Each pole of a three-pole 600 A, 240 V switch stands on one of these, which holds two copper posts off an earthed steel back, with 12.7 mm between live and earthed metal. From the point on the back under the switch shaft, with x along the pole and z across, the post feet lie 26 mm up, over x = -163 to -59 and 63 to 166, z = -3 to 39, with M6 threads at x = -140, -80, 100 and 150, z = 27; the back ends at x = 106 and has holes for M8 at (-110, 0), (-39, 0) and (69, ±35), with nuts turned from behind. A contact cover with 4.5 mm holes at (44, 30) and (44, -16) sits on top, half of a 1.5 kg fuse hangs on one post, the room is at 40 °C, and 1,200 are needed a year.

Live screws and earthed bolts must share 26 mm of height without coming within 12.7 mm of the other side's metal. An upturned tray with a 6 mm deck does this.

The M6 screws go up through the deck into the posts. Head and washer hang 5.6 mm below it, which leaves 26 - 6 - 5.6 = 14.4 mm to the back. The M8 bolts go the other way, in deep wells with 6 mm floors. Their heads are 5.3 mm high and end 14.7 mm below the post feet, both of which reach over a well. The wells are hexagonal and narrow to 13.3 mm, so they hold a 13 mm head while its nut is turned from behind.

The plan is 340 x 96 mm, to carry both feet. Two blind bosses take the cover's screws.

I compression-mould it in BMC, which insulates and does not creep under warm screws as a thermoplastic would. The side walls are 5 mm thick with 1.5 degrees of draft.

The model, in CadQuery:

```python
"""Pole base. An upturned tray: live screws hang under its deck, earthed bolts lie captive in deep wells.

The origin is the point on the back under the switch shaft. Here z is the height above the back,
and y runs across the pole, opposite to the z of the text above: z = 27 there is y = -27 here.
"""

import math

import cadquery as cq

BASE_BOLTS = [(-110, 0), (-39, 0), (69, -35), (69, 35)]
BASE_L, BASE_W, BASE_H, BASE_WALL = 340, 96, 26, 6
FOOT_HOLE = 6.6
FOOT_HOLE_Z = 27
JAW_FEET = (100, 150)
FUSE_FEET = (-140, -80)
HOOD_SCREWS = [(44, -30), (44, 16)]


def rounded(length, width, radius):
    return cq.Sketch().rect(length, width).vertices().fillet(radius)


def at_points(shape, points, z=0):
    return (
        cq.Workplane("XY", origin=(0, 0, z))
        .pushPoints(points)
        .eachpoint(lambda loc: shape.moved(loc), True)
    )


BASE_FEET = [(x, -FOOT_HOLE_Z) for x in JAW_FEET + FUSE_FEET]
DECK = BASE_H - BASE_WALL

piece = cq.Workplane("XY").placeSketch(rounded(BASE_L, BASE_W, 10)).extrude(BASE_H, taper=1.5)
piece = piece.cut(
    cq.Workplane("XY").placeSketch(rounded(BASE_L - 10, BASE_W - 10, 5)).extrude(DECK, taper=1.5)
)
piece = piece.union(at_points(cq.Solid.makeCone(11.5, 12, DECK), BASE_BOLTS))
piece = piece.union(at_points(cq.Solid.makeCone(5, 5.3, 7), HOOD_SCREWS, DECK - 7))

# Hexagonal wells, 14 across flats at the top and narrowing by 1 degree a side
flat = 7
corner = math.cos(math.radians(30))
well = (
    cq.Workplane("XY")
    .polygon(6, 2 * (flat - DECK * math.tan(math.radians(1))) / corner)
    .workplane(offset=DECK)
    .polygon(6, 2 * flat / corner)
    .loft(ruled=True)
)
piece = piece.cut(at_points(well.val(), BASE_BOLTS, BASE_WALL))

for d, points, deep in ((8.6, BASE_BOLTS, BASE_H), (FOOT_HOLE, BASE_FEET, BASE_WALL), (3.4, HOOD_SCREWS, 11)):
    piece = piece.cut(
        cq.Workplane("XY", origin=(0, 0, BASE_H - deep))
        .pushPoints(points)
        .circle(d / 2)
        .extrude(deep, taper=-0.75)
    )

result = piece
```
